This deck closes the top of the drone's centre frame. Datum: centre line, y rearward; each x counts on both sides. It lands on M4 threads at (61, −161.4), (61, −94.8), (77, 106.5), (77, 159.3), (25.5, 227), (68, −80), (68, 31), (68, 92). The first five pairs belong to open arm channels 46 mm wide that end at (115, −174), (113, 143) and (0, 264), each loaded by 80 N at up to 362 mm. It carries damper necks of 6 mm at (35, −175), (35, −105); M3 fittings at (10, −198), (73, −40), (73.5, 14), (73.5, 212); a 12.5 mm collar at (0, 102); and two sockets 30 x 16 at (36, −28), with M3 screws 21 either side. Straps 20 wide pass at x 69, y 50 and 188. Fuses and boards below are serviced from above, as are screws at (48, −123), (48, −94), (68, 71), (0, −92), (0, −32). A cable loom passes down through a way of 52 x 22 at (0, −68). 100 a year.

The arms load this plate mostly in its own plane, so 2 mm of 6061 is enough, and everything on it can be a hole in one flat laser-cut blank. Ears 46 mm wide run out over the arm channels and cover them. They are screwed down only at the channels' inner ends, so they do not make stiff boxes of them.

M4 screws pass 4.5 mm holes into the frame. Two millimetres is too thin for a useful M3 thread, so the fittings get 4.2 mm holes for press-in nuts, drilled in a jig after the laser. An M3 press-in nut asks for 4.8 mm from its centre to the plate's edge, or the edge can bulge. Side edges at x 78 would leave the four at x 73.5 only 4.5 mm, 0.3 mm short, so the edges stand at x 78.5 and leave 5 mm. The sockets drop into 30.4 x 16.4 mm cut-outs, and the straps into slots 3 x 23 mm.

Service decides the large openings: one of 126 x 101 mm over the boards, and pairs of 54 x 68 and 51 x 34 mm ahead of it. Their corners have 4 mm radii, so that no sharp notch starts a crack. Where only a driver must pass, an 8 mm hole does. The plate is anodised before the nuts go in.

CAD program (build123d, mm):

```python
"""Upper deck."""

import functools
import math
from build123d import *

CLEAR = {2.2: 2.6, 2.9: 3.3, 3: 3.4, 3.5: 3.9, 4: 4.5, 5: 5.5}
CLINCH_HOLE = 4.2  # M3 self-clinching nuts, under the deck
FRAME_Z = 385
BAY_H = 84
DECK_T = 2
BAY_LOW = FRAME_Z - BAY_H / 2
DECK_LOW = BAY_LOW - DECK_T
DECK_OUTLINE = [(0, -205), (50, -205), (68, -185), (68, -87), (74, -85), (74, -64), (78.5, -60), (78.5, 220), (64, 234), (0, 234)]  # left half; its side edge lies 5 from the tray's nuts
TRUSS_X = 68
TRUSS_POST_YS = (-80, 31, 92)
LOOM_WAY = (0, -68, 52, 22)
SERVICE_WINDOWS = [(46, -60, 22, 24), (33, 34, 54, 68), (34.5, 91, 51, 34), (0, 164.5, 126, 101)]  # fuses, plugs and power boards come out upward
DRIVER_HOLE_D, WINDOW_R = 8, 4
TAIL_Y = 246
FRONT_HALF = 80
REAR_HALF = 96
COVER_SCREW = (73, -40)
ANTENNA_Y = 102
ROOTS = {
    "front": dict(at=(FRONT_HALF, -144), heading=0, skew=-40, stand=46, flange=58, tube=280),
    "side": dict(at=(REAR_HALF, 138), heading=0, skew=15, stand=18, flange=45, tube=320),
    "tail": dict(at=(0, TAIL_Y), heading=90, skew=0, stand=18, flange=45, tube=280),
}
ARMS = [("front left", "front", 1), ("side left", "side", 1), ("tail", "tail", 1), ("side right", "side", -1), ("front right", "front", -1)]
BRACKET_W = 46
BRACKET_WALL = 2
FLANGE_GAP = 0.2
FLANGE_T = 3
FLANGE_NOTCH = 14
BRACKET_FOOT_IN = 19
BRACKET_FOOT_D = 9
FOOT_D = 48
SKID_Z = FOOT_D / 2
TEE_YS = (-138, 86)
RAKE = 5.5
CROSS_D = 18
SADDLE_WALL = 2.5
CROSS_Z = DECK_LOW - SADDLE_WALL - CROSS_D / 2
CROSS_YS = [y + way * (CROSS_Z - SKID_Z) * math.tan(math.radians(RAKE)) for y, way in zip(TEE_YS, (1, -1))]
SADDLE_XS = (48, TRUSS_X)
SADDLE_SCREW = 14.5
PACK_SIZE = (62, 240, 49)
PACK_GAP = 12
TRAY_SCREW_X = 73.5
TRAY_SCREW_YS = (14, 212)
COAX_COLLAR_D = 12.5
PACK_HALF = PACK_SIZE[0] + PACK_GAP / 2
PACK_STRAP_YS, PACK_STRAP_W = (50, 188), 20
INLET_X = 36
INLET_Y = -28
INLET_SIZE = (16, 30)
INLET_SCREW = 21
PILOT_Y = -140
DAMPER_AT = (35, 35)
DAMPER_NECK = 6
MAST_X = 33
COMPASS_SCREW = (10, -198)
RADIOS = {"Control receiver": ((0, -140), (22, 40, 10)), "Video transmitter": ((0, -62), (36, 50, 16)), "Cut-off receiver": ((0, 8), (20, 30, 8))}
RADIO_TAB = 5
X = Vector(1, 0, 0)
Z = Vector(0, 0, 1)
SIDES = (1, -1)


def seat(at, way, x=None):
    """The place of a screw or fitting whose head bears at `at` and faces `way`."""
    return Location(Plane(Vector(at), x_dir=x, z_dir=Vector(way)))


def point(place, *at):
    return (place * Pos(*at)).position


def heading(place, way):
    return point(place, Vector(way)) - place.position


def flank(kind, side):
    """Where an arm crosses the shell, +x out of it. A right-hand bracket is the left one turned over."""
    root = ROOTS[kind]
    return Pos(0, 0, FRAME_Z) * Rot(0, 0 if side > 0 else 180, 0) * Pos(*root["at"]) * Rot(0, 0, root["heading"])


def web(kind):
    """The face of a bracket that takes the root block, in the bracket's coordinates."""
    return Rot(0, 0, ROOTS[kind]["skew"]) * Pos(ROOTS[kind]["stand"], 0)


def bracket_feet(kind):
    skew, y = math.radians(ROOTS[kind]["skew"]), BRACKET_W / 2 - BRACKET_WALL + BRACKET_FOOT_D / 2
    return [(-BRACKET_FOOT_IN, s * y / math.cos(skew) - BRACKET_FOOT_IN * math.tan(skew)) for s in SIDES]


FLANKS = [flank(kind, side) for _, kind, side in ARMS]
WEBS = [place * web(kind) for place, (_, kind, _) in zip(FLANKS, ARMS)]
FEET = [point(place, *at) for place, (_, kind, _) in zip(FLANKS, ARMS) for at in bracket_feet(kind)]
POSTS = [(s * TRUSS_X, y) for y in TRUSS_POST_YS for s in SIDES]
DECK_SCREWS = [(p.X, p.Y) for p in FEET] + POSTS
SADDLES = [(s * x, y) for x, y in zip(SADDLE_XS, CROSS_YS) for s in SIDES]
SADDLE_SCREWS = [(x, y + s * SADDLE_SCREW) for x, y in SADDLES for s in SIDES]
RADIO_SCREWS = [(x, y + s * (size[1] / 2 + RADIO_TAB)) for (x, y), size in RADIOS.values() for s in SIDES]
INLET_SCREWS = [(s * INLET_X + t * INLET_SCREW, INLET_Y) for s in SIDES for t in SIDES]
COVER_SCREWS, COMPASS_SCREWS, MASTS = [[(s * x, y) for s in SIDES] for x, y in (COVER_SCREW, COMPASS_SCREW, (MAST_X, 0))]
TRAY_SCREWS = [(s * TRAY_SCREW_X, y) for y in TRAY_SCREW_YS for s in SIDES]
UPPER_CLINCHES = INLET_SCREWS + TRAY_SCREWS + COVER_SCREWS + COMPASS_SCREWS
DAMPERS = [(s * DAMPER_AT[0], t * DAMPER_AT[1]) for s in SIDES for t in SIDES]


def deck_outline():
    """The body's plan, with an ear that covers each bracket's channel."""
    with BuildSketch() as deck:
        Polygon(*DECK_OUTLINE[1:-1], *[(-x, y) for x, y in DECK_OUTLINE[-2:0:-1]], align=None)
        for place, face, (_, kind, _) in zip(FLANKS, WEBS, ARMS):
            neck = ROOTS[kind]["flange"] - FLANGE_NOTCH - 0.5
            with Locations(seat((place.position.X, place.position.Y, 0), Z, heading(place, X))):
                with Locations((FLANGE_GAP + FLANGE_T, 0)):
                    Rectangle(BRACKET_FOOT_IN + 10, 2 * neck, align=(Align.MAX, Align.CENTER))
            with Locations(seat((face.position.X, face.position.Y, 0), Z, heading(face, X))):
                Rectangle(ROOTS[kind]["stand"] + 45, BRACKET_W, align=(Align.MAX, Align.CENTER))
        with Locations(*[(p.X, p.Y) for p in FEET]):
            Circle(6.5)
    return deck.sketch


def deck_holes(places, d):
    with Locations(*places):
        Circle(d / 2, mode=Mode.SUBTRACT)


def deck_windows(*windows):
    for x, y, w, l in windows:
        with Locations(*{(s * x, y) for s in SIDES}):
            RectangleRounded(w, l, min(WINDOW_R, w / 3), mode=Mode.SUBTRACT)


@functools.cache
def make_upper_deck():
    with BuildPart() as deck:
        with BuildSketch():
            add(deck_outline())
            deck_holes(DECK_SCREWS, CLEAR[4])
            deck_holes(UPPER_CLINCHES, CLINCH_HOLE)
            deck_holes([(x, PILOT_Y + y) for x, y in DAMPERS], DAMPER_NECK)
            deck_holes(SADDLE_SCREWS[:4] + SADDLE_SCREWS[4::2] + RADIO_SCREWS[2:4], DRIVER_HOLE_D)  # over the screws of the saddles and the video transmitter
            deck_holes([(0, ANTENNA_Y)], COAX_COLLAR_D + 0.5)
            deck_windows(LOOM_WAY, (0, PILOT_Y - 2, 46, 76), *SERVICE_WINDOWS)
            with Locations(*[(s * INLET_X, INLET_Y) for s in SIDES]):
                Rectangle(INLET_SIZE[1] + 0.4, INLET_SIZE[0] + 0.4, mode=Mode.SUBTRACT)
            deck_windows(*[(PACK_HALF + 1, y, 3, PACK_STRAP_W + 3) for y in PACK_STRAP_YS])
        extrude(amount=DECK_T)
    return deck.part


result = make_upper_deck()
```
